- Stiffens the corner where a wheelchair footrest's tube joins its upright pivot. 20 a year.
- Datum: the crossing of the two axes; x forward along the tube, z up.
- Pivot head: 28 mm steel cylinder, ending at z −27, where it rests on a fixed socket and turns.
- Tube: 25 mm outside, 2.3 mm wall. It leaves level, then bends down through 67° on a 50 mm centre-line radius about (19, −50).
- The tube is welded to the head. Worst moment at that joint: 67 N m, pressing the tube's end down.
- The piece must stay clear of the socket as the footrest turns.

Without help, the joint is only as deep as the tube, 25 mm. At 67 N m the tube sees 78 MPa, but the weld round its notched end is the doubtful part. A web under the tube deepens the joint to about 38 mm, which lowers the force on the weld.

The corner is bounded by a straight cylinder and a curved tube, so the web follows both. Its back edge is 9.5 mm high and lies on the head; its upper edge runs straight for 0.9 mm, then follows the inside of the bend at 37.5 mm radius. It ends 36.5 mm forward of the pivot's axis.

Between these two edges the inner corner has a 4 mm chamfer. A square corner would land on the tube's own weld, whose 3 mm bead would hold it 1.5 mm off both the head and the tube. The chamfer clears that bead by 1 mm along each.

The lower edge stops at z −26, 1 mm above the socket, so the footrest turns freely. The welds to the head must end at that edge and not run round it: a 3 mm bead there would reach z −29, past the end of the head. It is laser-cut from 3 mm mild steel, close to the tube's wall, so both heat alike in welding.

The model, in FreeCAD:

```python
"""Hanger gusset. Fills the corner between the pivot head and the inside of the tube's bend.

Drawn flat from the crossing of the two axes: x forward, y up; the thickness runs along z from 0 to 3, and is centred on the tube when fitted.
"""

import math

import FreeCAD as App
import Part
from FreeCAD import Vector

ORIGIN = Vector(0, 0, 0)


def polar(length, angle, start=ORIGIN):
    return start + Vector(length * math.cos(math.radians(angle)), length * math.sin(math.radians(angle)), 0)


HANGER_Z = 455
HANGER_REACH = 52
HANGER_RAKE = 23
HANGER_D = 25
SOCKET_D = 28
SOCKET_TOP = 428
GUSSET_T = 3
CORNER_CUT = 4  # clears the 3 mm bead between tube and head
HANGER_R = 2 * HANGER_D

centre = Vector(HANGER_REACH - HANGER_R * math.tan(math.radians(45 - HANGER_RAKE / 2)), -HANGER_R, 0)
r = HANGER_R - HANGER_D / 2
back, low, tip = SOCKET_D / 2, SOCKET_TOP - HANGER_Z + 1, polar(r, 62, centre)

outline = Part.makePolygon([
    tip,
    Vector(tip.x - 2, tip.y - 3, 0),
    Vector(back + 4, low, 0),
    Vector(back, low, 0),
    Vector(back, -HANGER_D / 2 - CORNER_CUT, 0),
    Vector(back + CORNER_CUT, -HANGER_D / 2, 0),
    polar(r, 90, centre),
])
bend = Part.Arc(polar(r, 90, centre), polar(r, 76, centre), tip).toShape()
piece = Part.Face(Part.Wire(outline.Edges + [bend])).extrude(Vector(0, 0, GUSSET_T))

result = piece
Part.show(result)
```
